Background: this block holds the adjustable end stop of a swinging gripper head, on the side of its swivel housing. Origin on the swivel axis, w along it, u along the housing, y across. Sizes in mm.

Requirements:
- Stop axis along u at y = −48, w = 14.5. The stop sleeve is 20 across, from u = 8 to 58, and moves 2.5 either way. It is screwed on an M16 × 1.5 absorber, which this block must hold and let turn for adjustment; a 19 lock nut follows at u = 79.5.
- Housing side face at y = −50, with M5 threads at u 39.5 and 66.5, w 30 and 42. It starts at a shoulder 2 high at u = 31 and is flat up to w = 40.7, above which the housing rounds away. An 8 wide, 18 long key stands 4 proud at (53, 36.5), long side along w.
- The housing's underside is at w = 26, and slopes down inward from y = −41 to y = −33 at w = 14.5. From u = 73 an end cap stands out to y = −52.
- The head's carrier turns under the block, with its top at w = 2.1, out to 70 from the swivel axis.
- Force along u: 250 N standing, about 400 N while braking.
- Coolant; 200 a year.

The stop hangs below the housing's edge while the screws are above it, so the block is L-shaped in end view: a 10 mm plate against the side face, and a thicker foot reaching under the housing with 0.4 mm of room.

The force arrives along u. It goes from the absorber's thread, 18.5 mm long, into the block and then into the key, so the four M5 screws clamp and don't have to locate. The upper two sit 1.3 mm above the edge of the housing's flat, but tightened alike the four press at w = 36 on average, which is on the flat, so the plate doesn't tip. The sleeve only needs space, so its bore is 20.4 mm and may be thin-walled, 0.9 mm at the top. The metal is kept around the thread.

Aluminium 6061-T6 is enough at these forces, and the shape comes out of a block in four set-ups. The key's slot is 0.4 mm longer than the key, since only its sides work. A step at the end clears the cap, and the lower front corner is cut off at 45°.

The part in CadQuery (millimetres):

```python
"""Near stop block."""

import cadquery as cq

CLEAR = {3: 3.4, 4: 4.5, 5: 5.5, 6: 6.6}
SINK = {3: 6, 4: 7.5, 5: 9.5, 6: 11}
HOUSING_L = 146
LOBE_Y = 32
LOBE_R = 20
STEP_W = 26
HALF_WIDTH = LOBE_Y + LOBE_R
STOP_Y, STOP_W = 48, 14.5
BLOCK_U, BLOCK_W, BLOCK_Y, BLOCK_R = (31.5, 79.5), (3, 48), (36, 50, 60), 3.5
BLOCK_BEVEL, BLOCK_SHELF, BLOCK_SLOPE = 4, STEP_W - 0.4, (42.5, 17)
BLOCK_SCREWS = [(u, w) for u in (39.5, 66.5) for w in (30, 42)]
KEY_AT, KEY_L, KEY_W, KEY_H, KEY_SUNK = (53, 36.5), 18, 8, 7, 3  # DIN 6885 A
ABSORBER_M = 16
STOP_D = 20
STOP_ROOM = 61

END = HOUSING_L / 2

inner, seat, outer = (-y for y in BLOCK_Y)
low, high = BLOCK_W

end_view = [
    (outer, high),
    (outer, low + BLOCK_BEVEL),
    (outer + BLOCK_BEVEL, low),
    (inner - BLOCK_BEVEL, low),
    (inner, low + BLOCK_BEVEL),
    (inner, BLOCK_SLOPE[1]),
    (-BLOCK_SLOPE[0], BLOCK_SHELF),
    (seat, BLOCK_SHELF),
    (seat, high),
]
side_view = [
    (BLOCK_U[0], high),
    (BLOCK_U[0], STEP_W),
    (BLOCK_U[0] + STEP_W - low, low),
    (BLOCK_U[1], low),
    (BLOCK_U[1], high),
]
block = (
    cq.Workplane("YZ", origin=(BLOCK_U[0], 0, 0))
    .polyline(end_view)
    .close()
    .extrude(BLOCK_U[1] - BLOCK_U[0])
    .intersect(cq.Workplane("XZ").polyline(side_view).close().extrude(BLOCK_Y[2]))
    .edges("|Y and >Z")
    .fillet(BLOCK_R)
)

# clears the lower cap
cap_room = (
    cq.Workplane("XY")
    .box(KEY_L, KEY_L, high, centered=False)
    .translate((END - 0.3, -HALF_WIDTH - 0.3, BLOCK_SHELF))
)
keyway = (
    cq.Workplane("XZ", origin=(0, seat, 0))
    .center(*KEY_AT)
    .slot2D(KEY_L + 0.4, KEY_W, 90)
    .extrude(KEY_H - KEY_SUNK + 0.2)
)
sleeve_room = (
    cq.Workplane("YZ", origin=(BLOCK_U[0], -STOP_Y, STOP_W))
    .circle((STOP_D + 0.4) / 2)
    .extrude(STOP_ROOM - BLOCK_U[0])
)
absorber_thread = (
    cq.Workplane("YZ", origin=(STOP_ROOM, -STOP_Y, STOP_W))
    .circle(ABSORBER_M / 2)
    .extrude(BLOCK_U[1] - STOP_ROOM)
)
block = block.cut(cap_room).cut(keyway).cut(sleeve_room).cut(absorber_thread)

# screw holes
result = (
    block.copyWorkplane(cq.Workplane("XZ", origin=(0, outer, 0)))
    .pushPoints(BLOCK_SCREWS)
    .cboreHole(CLEAR[5], SINK[5], 5.5)
)
```
